Inside a jewellery box's right end wall, a moving lid stay must be kept away from chains and from the lift-out tray. The liner that does this stands on the box's floor between front and back walls 103 mm apart; the tray's end is 7 mm from the end wall and its rim 35 mm above the floor. The stay, 10 mm wide with a round end, moves between 0.8 and 2.6 mm off the end wall. It slides on a 4 mm guide pin midway between front and back, 27 mm above the floor, and slopes down to the front at 24 to 34 degrees, reaching 49 mm past the pin at 26 degrees and up to 37 mm at 34. The pin, 12 mm long with 6 of it in the end wall, goes in last, from the tray's side, and takes up to 123 N from the stay; the liner must help to bear it. Yearly need: 1,500.

A 6 mm rosewood board fills the gap and leaves the tray 1 mm. It is 35 mm high, level with the tray's rim, so the tray is guided over its full height. At 102.5 mm long it drops in between the walls with 0.5 mm to spare.

The hidden face has a pocket 3 mm deep, which clears the stay by 0.4 mm and leaves 3 mm of wood towards the tray. The pocket slopes at 26 degrees, in line with the shut stay. At its steepest the stay is 8 degrees off that line, with its round end centred 32 mm past the pin: 32 × sin 8° + 5 = 9.5 mm from the middle. A width of 22 mm gives 11.

The pin's 4.1 mm hole goes right through, so the pin can enter from the tray's side. It ends flush there and is held on both sides of the stay. Because the pocket runs out at the board's edges, one router set-up cuts it.

The part in CadQuery (millimetres):

```python
"""Right liner, lying on its tray face with the hidden face uppermost.

The origin is the middle of the tray face; in the box, +X points to the front and +Y up.
"""

import cadquery as cq

DEPTH = 119
WALL = 8
BODY_H = 41
PANEL_T = 4
BOTTOM_UP = 4
INSIDE_D = DEPTH - 2 * WALL
FLOOR_Z = BOTTOM_UP + PANEL_T
SHEET = 0.8
KNUCKLE_R = 1.05
AXIS_OUT = SHEET + KNUCKLE_R
GUIDE = cq.Vector(0, DEPTH / 2 + AXIS_OUT, -6)
SEAT_D = 4.1
LINER_T, POCKET_W, POCKET_DEPTH, POCKET_SLOPE = 6, 22, 3, 26  # each stay runs in a pocket behind a liner
TRAY_H = 18
TRAY_Z = 25
RUNNER_PLAY = 0.5
RUNNER_H = TRAY_Z - FLOOR_Z
LINER_L, LINER_H, GUIDE_UP = INSIDE_D - RUNNER_PLAY, RUNNER_H + TRAY_H, BODY_H + GUIDE.z - FLOOR_Z

slope = -POCKET_SLOPE

result = (
    cq.Workplane("XY")
    .box(LINER_L, LINER_H, LINER_T, centered=(True, True, False))
    .copyWorkplane(cq.Workplane("XY", origin=(0, GUIDE_UP - LINER_H / 2, LINER_T)))
    .transformed(rotate=(0, 0, slope))
    .rect(2 * LINER_L, POCKET_W)
    .cutBlind(-POCKET_DEPTH)
    .pushPoints([(0, 0)])
    .hole(SEAT_D)
)
```
